Two small fins stand on the upper tail of an indoor helium blimp and help it to hold its heading. Design one; both are the same.

Datum: the hull's axis at its tail end. The fin stands radially, 60° above the horizontal. Measured forward from the datum, the hull's radius is 245 mm at 202 mm, 340 mm at 370 mm and 418 mm at 563 mm. Its profile bulges gently outward between these points. A cord eye ends 124 mm forward of the datum, so keep the whole fin at least 150 mm forward of it.

The skin is thin polyurethane film under 300 Pa. It must not be pierced, and no sharp edge may rest on it. The craft flies below 1 m/s in still, dry air. The fin is fitted by hand after filling. Weight matters more than life. 10 a year.

At 1 m/s the air presses with only 0.6 Pa, about 0.03 N on the whole fin. The real task is to stand up straight at almost no weight. Card 0.25 mm thick does that once it is folded.

Six pleats, 18 mm deep, run outward from the hull. Per millimetre of width they give a second moment of 0.25 × 18² / 12 = 6.75 mm³, against 0.0013 mm³ for the flat sheet: some five thousand times as stiff. The root is 400 mm long and the rounded outline rises to 155 mm.

Each pleat ends in a tab, 40 mm long and 16 mm wide, that lies on the skin and is glued. Tabs turn to alternate sides, so the fin is held against tipping both ways. Between them the card's edge stays 2.5 to 3 mm off the skin and cannot chafe it. The blank is laser-cut and folded by hand, so a new outline costs only a new file.

CAD program (CadQuery, mm):

```python
"""Upper fin.

Its origin is the rear end of the root, on the skin, 202 mm forward of the hull's tail end and 245 mm from the hull's axis;
x runs forward along the root's chord and y outward. Stations along the hull count from a point 1485 mm forward of the tail end."""

import cadquery as cq
from math import asin, atan, cos, degrees, radians, sin, tan

GONDOLA_Z = 800  # underside of the gondola
KEEL_RISE = 97  # keel axis above that
HULL_RISE = 920  # hull axis above the keel
KEEL_Z = GONDOLA_Z + KEEL_RISE
HULL_Z = KEEL_Z + HULL_RISE
HULL_R, CROWN_X = 591, 65  # widest section
FORE_ARCS = [(1800, 12), (950, 50)]  # radius and last lean; a sphere closes the nose
AFT_ARCS = [(2900, -24), (1000, -51)]
FIN_T, PLEATS, PLEAT_DEPTH, FOLD_R = 0.25, 6, 18, 1
TAB_L, TAB_W, ROOT_GAP = 40, 16, 3
UPPER_FIN = (-1283, 60, 60, ((0, 46), (28, 88), (68, 124), (120, 149), (180, 155), (234, 145), (287, 116), (344, 70), (400, 0)))


def hull_arcs():
    """Centre, radius, first and last lean of each arc of the profile, from tail to nose."""
    arcs = []
    for run in (AFT_ARCS, FORE_ARCS + [(None, 90)]):
        x, r, lean = CROWN_X, HULL_R, 0
        for radius, end in run:
            radius = radius or r / cos(radians(lean))
            centre = (x - radius * sin(radians(lean)), r - radius * cos(radians(lean)))
            arcs.append((centre, radius, min(lean, end), max(lean, end)))
            x, r, lean = centre[0] + radius * sin(radians(end)), centre[1] + radius * cos(radians(end)), end
    return sorted(arcs, key=lambda arc: arc[2])


def profile(lean, lift=0):
    """Station and radius of the point that lies lift above the skin."""
    (x, r), radius, *_ = next(arc for arc in hull_arcs() if lean <= arc[3])
    return x + (radius + lift) * sin(radians(lean)), r + (radius + lift) * cos(radians(lean))


def lean_at(x):
    centre, radius, *_ = next(arc for arc in hull_arcs() if x <= profile(arc[3])[0])
    return degrees(asin((x - centre[0]) / radius))


def outward(angle):
    return cq.Vector(0, -cos(radians(angle)), sin(radians(angle)))


def on_skin(x, angle, lift=0):
    """A plane that touches the hull, its x along the meridian and its z outward."""
    lean = lean_at(x)
    station, r = profile(lean, lift)
    normal = cq.Vector(sin(radians(lean)), 0, 0) + outward(angle) * cos(radians(lean))
    along = cq.Vector(cos(radians(lean)), 0, 0) - outward(angle) * sin(radians(lean))
    return cq.Plane(cq.Vector(station, 0, HULL_Z) + outward(angle) * r, along, normal)


def skin_under(point, way):
    """The plane of the skin where a line from point along way meets it."""
    for _ in range(12):
        skin = on_skin(point.x, degrees(atan((point.z - HULL_Z) / -point.y)))
        point = point + way * ((skin.origin - point).dot(skin.zDir) / way.dot(skin.zDir))
    return skin


def fin_plane(fin):
    """x runs along the root's chord and y out along the span."""
    x, root, stands, outline = fin
    chord, rear = outline[-1][0], on_skin(x, root).origin
    front = on_skin(x + chord, root).origin
    for _ in range(8):
        front = on_skin(x + (front.x - x) * chord / (front - rear).Length, root).origin
    return cq.Plane(rear, front - rear, (front - rear).cross(outward(stands)))


def fin_folds(fin):
    """Foot of each crease, just clear of the skin, and for each pleat the plane of its glued tab's section and that section."""
    plane, pitch = fin_plane(fin), fin[3][-1][0] / PLEATS

    def skin(point, way):
        found = skin_under(plane.toWorldCoords(point), plane.toWorldCoords(way) - plane.origin)
        return plane.toLocalCoords(found.origin), plane.toLocalCoords(plane.origin + found.zDir)

    span = cq.Vector(0, 1, 0)
    feet = [skin(cq.Vector(k * pitch, 0, PLEAT_DEPTH / 2 * (-1) ** k), span)[0] + span * ROOT_GAP for k in range(PLEATS + 1)]
    tabs = []
    for k, (a, b) in enumerate(zip(feet, feet[1:])):
        middle = (a + b) * 0.5
        side = (b - a).cross(span).normalized() * (-1) ** k
        touch, normal = skin(middle + side * (TAB_W / 2), span)
        corner = middle + span * (((touch - middle).dot(normal) + FIN_T / 2) / span.dot(normal))
        section = cq.Plane(corner, side, side.cross(normal))
        along = section.toLocalCoords(corner + normal.cross(section.zDir))
        tabs.append((section, [(0, 2 * ROOT_GAP), (0, 0), (along.x * TAB_W, along.y * TAB_W)]))
    return feet, tabs


def folded(plane, points):
    """Section of fin card that is folded along these points."""
    points = [cq.Vector(x, y) for x, y in points]
    ways = [(b - a).normalized() for a, b in zip(points, points[1:])]
    # length that each fold takes from the flats beside it
    bends = [(FOLD_R + FIN_T / 2) * tan(u.getAngle(v) / 2) for u, v in zip(ways, ways[1:])]
    left, right = [], []
    for a, b, way, first, last in zip(points, points[1:], ways, [0, *bends], [*bends, 0]):
        start, end = a + way * first, b - way * last
        offset = cq.Vector(-way.y, way.x) * (FIN_T / 2)
        left = [*left, (start + offset, end + offset)]
        right = [(end - offset, start - offset), *right]

    section = cq.Workplane(plane).moveTo(right[-1][1].x, right[-1][1].y)
    for (start, end), *others in (left, right):
        section = section.lineTo(start.x, start.y).lineTo(end.x, end.y)
        for start, end in others:
            section = section.tangentArcPoint((start.x, start.y), relative=False).lineTo(end.x, end.y)
    return section.close()


def fin_edge(feet, fin):
    """The free edge, from the corner of the trailing edge over the tip to the root's front end."""
    front = feet[-1]
    return [*fin[3][:-1], (front.x, front.y)]


def pleated_fin(fin):
    feet, tabs = fin_folds(fin)
    edge = fin_edge(feet, fin)
    creases = [feet[0] * 1.1 - feet[1] * 0.1, *feet[1:-1], feet[-1] * 1.1 - feet[-2] * 0.1]
    pleats = folded("XZ", [(p.x, p.z) for p in creases]).extrude(fin[3][-1][0], both=True)
    outline = (
        cq.Workplane("XY")
        .spline(edge)
        .polyline([(p.x, p.y) for p in feet[-2::-1]], includeCurrent=True)
        .close()
        .extrude(PLEAT_DEPTH, both=True)
    )
    sheet = pleats.intersect(outline)
    for plane, points in tabs:
        sheet = sheet.union(folded(plane, points).extrude(TAB_L / 2, both=True))
    return sheet


result = pleated_fin(UPPER_FIN)
```
